Two 24 kg starter batteries stand side by side on the turning deck of a truck-mounted manipulator, and one part must hold both down over rough roads. Each is 350 mm long, 175 wide and 190 high, with posts 135 mm either side of the middle of its length, on its own centre line; an 8 mm rubber pad, 320 × 90 mm, lies on top across the joint between them and should be squeezed by 15%. Stops 12 mm high on the deck keep the pair from sliding apart. The deck offers two M12 threads in line with that joint, 217 mm either side of its middle; allow for jolts of 3 g in rain and salt, and for 12 machines a year.

One strap along the joint reaches both batteries, so a single bent strip does the work of two clamps. It is laser cut from 4 mm S235, bent four times and painted.

The inside is 351 mm wide, 0.5 mm clear of the batteries at each end. It is 196.8 mm high, which leaves 6.8 mm for 8 mm of rubber: the bends, and not how hard someone tightens the bolts, are meant to set the 15% squeeze. At 90 mm wide it covers 45 mm of each battery and stays 33 mm clear of the posts, so the leads can come off with the strap in place.

Each foot has a 14 mm hole for its M12 bolt. A 3 g jolt lifts 48 kg with 1.4 kN; each foot then bends with 0.7 kN × 39.5 mm / 240 mm³ = 115 MPa, half of the steel's yield.

A pad of 320 × 90 mm asks for far more. Even soft rubber with a modulus of 1.5 MPa pushes back with 1.5 MPa × 0.15 × 320 mm × 90 mm = 6.5 kN, which puts 530 MPa in each foot, over twice the yield: the strap bends open before such a pad is squeezed by 15%. The pad's designer is therefore asked for two strips of 40 Shore A rubber in its place, each 10 × 90 mm and 8 mm thick, glued across the underside of the strap's top, 10 mm in from its legs. They are as thick as the pad, so the strap's height suits them. They push with about 0.3 kN each, less than the jolt's 0.7 kN, so that the 115 MPa stands. The strap depends on these strips, and must not be fitted over the full pad.

The model, in build123d:

```python
"""Battery strap."""

import math
from build123d import *

def turned(point, angle, about=(0, 0)):
    """A point of a frame that stands at `about` and is turned by `angle`."""
    c, s = math.cos(math.radians(angle)), math.sin(math.radians(angle))
    return (about[0] + point[0] * c - point[1] * s, about[1] + point[0] * s + point[1] * c)


M12 = 12
CLEAR = {3: 3.4, 4: 4.5, 6: 7, 8: 9, 10: 11, 12: 14, 14: 16, 16: 18, 20: 22}
UP = (0, 0, 1)
CUT = Mode.SUBTRACT
BATTERY_AT = (-860, -120)
BATTERY = (350, 175, 190)
BATTERY_STRAP_T = 4
BATTERY_BOLTS = [(BATTERY_AT[0] + s * (BATTERY[0] / 2 + 42), BATTERY_AT[1]) for s in (-1, 1)]
BATTERY_PAD_T = 8  # two rubber strips, each 10 x 90, glued under the strap's top 10 from its legs


def heading(a, b):
    return math.degrees(math.atan2(b[1] - a[1], b[0] - a[0]))


def both_sides(points):
    """A half outline, and its mirror image in the second axis."""
    return [*points, *[(-p[0], *p[1:]) for p in reversed(points) if p[0]]]


def outline(points, mode=Mode.ADD):
    """A polygon in the open sketch; a third number rounds that corner."""
    ends, edges = [], []
    for before, corner, after in zip([points[-1], *points], points, [*points[1:], points[0]]):
        at_corner, radius = Vector(corner[:2]), corner[2] if len(corner) > 2 else 0
        back, on = (Vector(before[:2]) - at_corner).normalized(), (Vector(after[:2]) - at_corner).normalized()
        half = math.acos(max(-1, back.dot(on))) / 2
        ends.append((at_corner + back * (radius / math.tan(half)), at_corner + on * (radius / math.tan(half))))
        if radius:
            edges.append(Edge.make_three_point_arc(ends[-1][0], at_corner + (back + on).normalized() * (radius / math.sin(half) - radius), ends[-1][1]))
    close_outline(ends, edges, mode)


def close_outline(ends, arcs, mode):
    lines = [Edge.make_line(a[1], b[0]) for a, b in zip(ends, [*ends[1:], ends[0]]) if (a[1] - b[0]).length > 1e-6]
    face = Face(Wire([*arcs, *lines]))
    add(face if face.normal_at().Z > 0 else -face, mode=mode)


def folded(points, thickness, radius):
    """The section of a bent sheet: its metal lies left of the line through the points, and each bend has that inside radius."""
    ways = [heading(a, b) for a, b in zip(points, points[1:])]
    right, left = [points[0]], [turned((0, thickness), ways[0], points[0])]
    for point, first, second in zip(points[1:], ways, ways[1:]):
        bend = (second - first + 180) % 360 - 180
        right.append((*point, radius + thickness * (bend > 0)))
        left.append((*turned((0, thickness / math.cos(math.radians(bend / 2))), first + bend / 2, point), radius + thickness * (bend < 0)))
    outline([*right, points[-1], turned((0, thickness), ways[-1], points[-1]), *reversed(left)])


def drilled(diameter, way, depth, *points):
    add([Solid.make_cylinder(diameter / 2, depth, Plane(p, z_dir=way)) for p in points], mode=CUT)


x, t = BATTERY[0] / 2 + 0.5 + BATTERY_STRAP_T, BATTERY_STRAP_T
with BuildPart() as piece:
    with BuildSketch(Plane.XZ):
        folded(both_sides([(x + 60, t), (x, t), (x, BATTERY[2] + 0.85 * BATTERY_PAD_T + t)]), t, 6)
    extrude(amount=45, both=True)
    drilled(CLEAR[M12], UP, t, *[(bx - BATTERY_AT[0], 0, 0) for bx, _ in BATTERY_BOLTS])

result = piece.part
```
